In this servo one gear wheel has to turn around a fixed post and still drive a pinion above it. Heights are from the wheel's lower face.

- Post: on the wheel's axis, 6.2 mm across up to 2.5 mm, then a bush flange of 3.5 mm up to 2.8 mm.
- Driven pinion: same axis. Its stub has 10 teeth of module 0.4 and shift +0.5, turned down to 4.4 mm, from 2.85 to 5.05 mm. The full teeth start there.
- Driver: 12 teeth of module 0.3, 20°, shift +0.5, axis 9.6 mm away, teeth from −0.35 to 2.05 mm.
- Room: another gear comes within 4.95 mm of the axis above 2.1 mm, and a wheel sweeps over everything from 5.35 mm.

The driver pushes with 27 N at stall, giving 0.21 N m at up to 870 rpm, in grease. Make 20,000 a year.

The teeth must lie low and the pinion high, with a post between, so the wheel becomes a bell. Its inside is 6.8 mm across and 2.95 mm deep, which clears the post by 0.3 mm at the side and the bush by 0.15 mm above. The outside is 8.8 mm, leaving a 1 mm wall and about 0.5 mm to the gear beside it.

The centres give 52 teeth with a shift of −0.5. A face of 1.8 mm stays under the neighbouring gear.

At 27 N, or 15 N per millimetre of face, heat-treated 42CrMo4 should last without hardening, which a life test must confirm. Without a quench nothing needs grinding: the bell is turned in two set-ups, broached and hobbed.

The top web is 2.1 mm thick. Its splined bore grips the stub's tips by 0.03 mm, and a countersink guides the stub in. A recess of 12.5 mm, 0.9 mm deep, is turned in the underside.

CAD program (CadQuery, mm):

```python
"""Second wheel. A bell that reaches down over the fixed post"""

import math
import cadquery as cq

Z_SEAM_LOW = 4.3
MIDDLE_H = 10.5
Z_SEAM_HIGH = Z_SEAM_LOW + MIDDLE_H
END_PLAY = 0.05
LEAD_IN = 0.3
DECK_T = 1.3
Z_DECK = Z_SEAM_HIGH + DECK_T
WHEEL_GAP = 0.35
HOOD_H = 4.2
SECOND_WHEEL = dict(module=0.3, teeth=52, shift=-0.5, addendum=1, thinning=0.04)
SECOND_PINION = dict(module=0.4, teeth=10, shift=0.5, addendum=0.8, thinning=0.01)
PRESSURE_ANGLE = 20
FIRST_STUB = dict(d=3.9, bore=3.3, length=1)
SECOND_STUB = dict(d=4.4, bore=3.6, length=2.2)
STUB_PRESS = 0.03
STUB_FLANK_PLAY = 0.02
STUB_MOUTH = 0.1
FIRST_FACE = FIRST_STUB["length"]
SECOND_FACE = 1.8
BELL_D, BELL_ROOM_D, BELL_WEB, BELL_RECESS_D, BELL_RECESS_H = 8.8, 6.8, 2.1, 12.5, 0.9
FLANGE_T = 0.3
Z_FIRST = Z_DECK + FLANGE_T + END_PLAY
Z_HOOD = Z_DECK + HOOD_H
Z_SECOND_PINION = Z_HOOD + FLANGE_T + END_PLAY
Z_SECOND_WHEEL = Z_FIRST + FIRST_FACE + WHEEL_GAP
BELL_H = Z_SECOND_PINION + SECOND_STUB["length"] - Z_SECOND_WHEEL


def polar(r, degrees):
    return r * math.cos(math.radians(degrees)), r * math.sin(math.radians(degrees))


def involute_outline(module, teeth, shift, addendum, thinning, inner_d=None, outer_d=None):
    """Involute teeth between two diameters, the first tooth on +X."""
    angle = math.radians(PRESSURE_ANGLE)
    base = module * teeth / 2 * math.cos(angle)
    root = (inner_d or module * (teeth - 2.5 + 2 * shift)) / 2
    tip = (outer_d or module * (teeth + 2 * addendum + 2 * shift)) / 2
    thickness = module * (math.pi / 2 + 2 * shift * math.tan(angle)) - thinning
    foot = max(root, base)
    radii = (foot, (3 * foot + 2 * tip) / 5, tip)
    rolls = [math.acos(base / r) for r in radii]
    halves = [math.degrees(thickness / (module * teeth) + math.tan(angle) - angle - math.tan(a) + a) for a in rolls]
    pitch = 360 / teeth
    outline = cq.Workplane("XY").moveTo(*polar(root, -halves[0]))
    for k in range(teeth):
        mid = k * pitch
        if foot > root:
            outline = outline.lineTo(*polar(foot, mid - halves[0]))
        outline = (
            outline
            .threePointArc(polar(radii[1], mid - halves[1]), polar(tip, mid - halves[2]))
            .threePointArc(polar(tip, mid), polar(tip, mid + halves[2]))
            .threePointArc(polar(radii[1], mid + halves[1]), polar(foot, mid + halves[0]))
        )
        if foot > root:
            outline = outline.lineTo(*polar(root, mid + halves[0]))
        outline = outline.threePointArc(polar(root, mid + pitch / 2), polar(root, mid + pitch - halves[0]))
    return outline.close()


def splined_bore(pinion, stub):
    """The broached bore of a wheel, just free on the flanks of the pinion's stub teeth."""
    loose = {**pinion, "thinning": pinion["thinning"] - STUB_FLANK_PLAY}
    return involute_outline(**loose, inner_d=stub["bore"], outer_d=stub["d"] - STUB_PRESS)


def countersink(mouth_d, z):
    """The cone of a 90 degree lead-in at a height, pointing down."""
    return (
        cq.Workplane("XZ")
        .polyline([(0, z), (mouth_d / 2, z), (0, z - mouth_d / 2)])
        .close()
        .revolve(360, (0, 0), (0, 1))
    )


wheel = (
    cq.Workplane("XY")
    .circle(BELL_D / 2)
    .extrude(BELL_H)
    .faces(">Z")
    .edges()
    .chamfer(LEAD_IN)
    .union(involute_outline(**SECOND_WHEEL).extrude(SECOND_FACE))
    .cut(cq.Workplane("XY").circle(BELL_ROOM_D / 2).extrude(BELL_H - BELL_WEB))
    .cut(cq.Workplane("XY").circle(BELL_RECESS_D / 2).extrude(BELL_RECESS_H))
    .cut(splined_bore(SECOND_PINION, SECOND_STUB).extrude(BELL_H))
    .cut(countersink(SECOND_STUB["d"] + STUB_MOUTH, BELL_H))
)

result = wheel
```
